This is the back half of a portable console's screen lid. Origin: lid middle; x right, y towards the latch, z from the rim's back to the front; mm.

1. Holds an LCD panel 398.1×232.8×5.8 at (0,6), between foam frames squeezed to 1.1 each.
2. A front frame, 437×304 with corners cut 24×10, screws on: M3 at (±187,134), (0,134), (±187,-127), (0,-127).
3. Hinge axis: y -146.5, z 5.5. Shaft tails, Ø7.94 with a flat 1.5 behind the axis, lie at x ±152 to ±175.5, with M3 threads at ±159.5 and ±170.5. Hinge covers, 48 long at x ±127, reach 9.8 from the axis. A Ø4 cable enters along it at the right, and the earth wire at the left, each through a soft liner Ø7 and 6 long.
4. Latch ears, 6.35 thick: x ±25.4 to ±42, 14 inward, M3 at (±33.7,144). Latch springs: Ø4.2, x ±12, z 3.2, 4.5 deep.
5. Rubber corner guards need anchoring.
6. Earth screw at (-3.5,-139).
7. 200 N on the back's middle must not reach the panel. 500 yearly.

The rim's depth follows from the panel: a 1.5 mm skin, two foams at 1.1 and the 5.8 mm panel make 9.5 mm. The shell is routed from 6061-T6 plate and powder coated, with the threads and the earth screw's seat masked, so that the earth terminal meets bare metal. The earth screw's hole ends 0.75 mm from the back, where a drill's point would break through, so it is finished with a flat-bottomed 2.5 mm cutter.

A flat 1.5 mm back would lie only 1.1 mm from the panel. Behind the picture the back is therefore raised by 6.35 mm, with a 2 mm skin that stands 7 mm clear. Simply supported over 385 x 218 mm, it gives 0.0162 x 200 x 218²/51,600 = 3.0 mm at 200 N.

The panel's pocket leaves 1.1 mm of play all round, so knocks reach it through foam. Other pockets thin the rim to 1.5 mm where no screw enters.

Hinge tails lie in grooves on their flats, and latch ears in pockets 6.35 mm deep. Both are held by countersunk screws from the back. Notches 50 mm long and 17 mm deep clear the hinge covers. Grooves with round lobes at the four corners lock the rubber guards, and the front frame closes them.

The model, in FreeCAD:

```python
"""Lid shell."""

import FreeCAD as App
import Part
from FreeCAD import Vector
from math import atan2, radians, tan

WIDTH, DEPTH, CORNER_R = 437, 304, 4
CUT_X, CUT_Y = 24, 10  # the slanted corners
M3_CLEAR, M3_CORE, M3_SINK = 3.4, 2.5, 6.8
SHELL_T, SHELL_SKIN, BACK_R, BEZEL_T = 9.53, 1.5, 3, 3.42
SCREEN_Y = 6
WINDOW = (385, 218)
PANEL = (398.1, 232.8, 5.8)
PANEL_PLAY = 1.1
DOME_H, DOME_SKIN, DOME_WALL, DOME_R = 6.35, 2, 2.5, 6
LID_BOND_AT, LID_BOND_Z, LID_BOND_TAP, LID_BOND_DRILL = (-3.5, -139), 5.9, 4.4, 5.15  # the lid's earth screw
SHELL_POCKETS = [(99, 137.5, 108, 22), (53, -131.5, 90, 35), (140, -123, 76, 18), (209, 0, 13, 200)]  # both sides
CAPS = [(x, y) for y in (134, -127) for x in (-187, 187, 0)]  # the front frame's screws
GUARD_Y = 108
UPPER_GUARD_X = 160
LOWER_GUARD_X = 187
TONGUE = 5
LOBE_R = 4
HINGE_X = 127
NOTCH = (50, 17)
NOTCH_R = 2.5
AXIS_IN = 5.5
AXIS_BACK = 5.5
LID_AXIS_Y = AXIS_IN - DEPTH / 2
BAND_X = 138.5
JOURNAL = (-10.5, 13.5)
TAIL_D = 7.938
TAIL_END = 37
TAIL_FLAT = 1.5
TAIL_HOLES = [21, 32]
HARNESS_W = 6.6
LATCH_W = 50
LATCH_PLAY = 0.4
EAR_FOOT = 42
EAR_X, EAR_T, EAR_IN, EAR_PLAY = LATCH_W / 2 + LATCH_PLAY, 6.35, 14, 0.2  # each ear is let into the shell and screwed from the back
EAR_SCREW = ((EAR_X + EAR_FOOT) / 2, -8)
SPRING_X = 12
SPRING_Z = 3.2
SPRING_BORE = 4.8
SPRING_IN = 4.5
SIDES = (1, -1)


def octagon(inset):
    """The corners of the lid's plan, moved in by inset, anticlockwise from the right edge's latch end."""
    slant = atan2(CUT_Y, CUT_X)
    a = (WIDTH / 2 - inset, DEPTH / 2 - CUT_Y - inset * tan(radians(45) - slant / 2))
    b = (WIDTH / 2 - CUT_X - inset * tan(slant / 2), DEPTH / 2 - inset)
    rear = [a, b, (-b[0], b[1]), (-a[0], a[1])]
    return rear + [(-x, -y) for x, y in rear]


def round_corners(block, radius):
    """Fillet the upright edges of a straight block."""
    upright = [e for e in block.Edges if abs(e.Vertexes[0].Z - e.Vertexes[-1].Z) > 0.01]
    return block.makeFillet(radius, upright)


def round_back(block, floor):
    """Fillet the edges that lie at floor."""
    edges = [e for e in block.Edges if all(abs(v.Z - floor) < 0.01 for v in e.Vertexes)]
    return block.makeFillet(BACK_R, edges)


def plan(inset=0, floor=0):
    """The lid's plan as a block from floor to the shell's top."""
    corners = [Vector(x, y, floor) for x, y in octagon(inset)]
    outline = Part.makePolygon(corners + corners[:1])
    block = Part.Face(outline).extrude(Vector(0, 0, SHELL_T - floor))
    return round_corners(block, max(CORNER_R - inset, 1))


def both(points):
    return [(side * x, *rest) for side in SIDES for x, *rest in points]


def box(x, y, length, width, floor, height):
    """A box centred on x, y that stands on floor."""
    return Part.makeBox(length, width, height, Vector(x - length / 2, y - width / 2, floor))


def rounded(points, length, width, radius, floor, ceiling=SHELL_T):
    """Blocks with rounded corners, from floor to ceiling."""
    return [round_corners(box(x, y, length, width, floor, ceiling - floor), radius) for x, y in points]


def holes(points, diameter, top, depth):
    """Cylinders that go down from top."""
    return [Part.makeCylinder(diameter / 2, depth, Vector(x, y, top - depth)) for x, y in points]


def tongue(start, hand=1):
    """The part of a guard that lies in the shell; a lobe at each end locks it there."""
    x, y, lobe = start + LOBE_R, GUARD_Y + LOBE_R, TONGUE + 1
    height = SHELL_T - BEZEL_T
    corner = box(hand * (x + 50), y + 50, 100, 100, BEZEL_T, height)
    lobes = holes(
        [(hand * x, DEPTH / 2 - lobe), (hand * (WIDTH / 2 - lobe), y)], 2 * LOBE_R, SHELL_T, height
    )
    return plan(-0.5, BEZEL_T).cut(plan(TONGUE, BEZEL_T)).common(corner).multiFuse(lobes)


def dome(wall, floor, ceiling):
    length, width = (size + 2 * wall for size in WINDOW)
    return rounded([(0, SCREEN_Y)], length, width, DOME_R + wall, floor, ceiling)[0]


SHAFT_SCREWS, EAR_SCREWS = both([(BAND_X + x, LID_AXIS_Y) for x in TAIL_HOLES]), both([(EAR_SCREW[0], DEPTH / 2 + EAR_SCREW[1])])
SHELL_TAP = 6.5
SHELL_DRILL = 7.5
SHAFT_SEAT = AXIS_BACK - TAIL_FLAT

shell = round_back(plan(), 0)
shell = shell.fuse(round_back(dome(DOME_WALL, -DOME_H, 0), -DOME_H))
shell = shell.cut(rounded(both([(HINGE_X, -DEPTH / 2)]), NOTCH[0], 2 * NOTCH[1], NOTCH_R, 0))
shell = shell.cut(dome(0, DOME_SKIN - DOME_H, SHELL_T))

# the panel's bed and the pockets
shell = shell.cut(
    rounded([(0, SCREEN_Y)], PANEL[0] + 2 * PANEL_PLAY, PANEL[1] + 2 * PANEL_PLAY, 2.5, SHELL_SKIN)
)
for x, y, length, width in SHELL_POCKETS:
    shell = shell.cut(rounded(both([(x, y)]), length, width, 5, SHELL_SKIN))
shell = shell.cut(  # the harness's way
    box(SHELL_POCKETS[1][0], SCREEN_Y - PANEL[1] / 2, 30, 10, SHELL_SKIN, SHELL_T - SHELL_SKIN)
)
shell = shell.cut(rounded(both([(HINGE_X - NOTCH[0] / 2, LID_AXIS_Y)]), 30, HARNESS_W, 2.5, SHELL_SKIN))

# the guards' tongues
for hand in SIDES:
    shell = shell.cut(tongue(UPPER_GUARD_X, hand))
    shell = shell.cut(tongue(LOWER_GUARD_X, hand).rotated(Vector(0, 0, 0), Vector(0, 0, 1), 180))

# the hinge shafts' seats and the latch's ears
shell = shell.cut(
    rounded(
        both([(BAND_X + JOURNAL[1], LID_AXIS_Y)]),
        2 * (TAIL_END - JOURNAL[1] + 2),
        TAIL_D + 0.4,
        2.5,
        SHAFT_SEAT,
    )
)
shell = shell.cut(
    rounded(
        both([(EAR_SCREW[0], DEPTH / 2)]),
        EAR_FOOT - EAR_X + 2 * EAR_PLAY,
        2 * (EAR_IN + EAR_PLAY),
        2.5,
        SHELL_T - EAR_T,
    )
)

# the earth screw
shell = shell.cut(box(*LID_BOND_AT, 30, 9, LID_BOND_Z, SHELL_T))
shell = shell.cut(holes([LID_BOND_AT], 3, LID_BOND_Z, LID_BOND_TAP))
shell = shell.cut(holes([LID_BOND_AT], M3_CORE, LID_BOND_Z, LID_BOND_DRILL))

# the front frame's screws, M3 in blind holes
shell = shell.cut(holes(CAPS, 3, SHELL_T, SHELL_TAP))
shell = shell.cut(holes(CAPS, M3_CORE, SHELL_T, SHELL_DRILL))

# screws from the back
shell = shell.cut(holes(SHAFT_SCREWS + EAR_SCREWS, M3_CLEAR, SHAFT_SEAT, SHAFT_SEAT))
shell = shell.cut(
    [
        Part.makeCone(M3_SINK / 2, M3_CLEAR / 2, (M3_SINK - M3_CLEAR) / 2, Vector(x, y, 0))
        for x, y in SHAFT_SCREWS + EAR_SCREWS
    ]
)

# the latch springs' bores
shell = shell.cut(
    [
        Part.makeCylinder(SPRING_BORE / 2, SPRING_IN, Vector(x, DEPTH / 2, SPRING_Z), Vector(0, -1, 0))
        for x in (-SPRING_X, SPRING_X)
    ]
)

result = shell.removeSplitter()
Part.show(result)
```
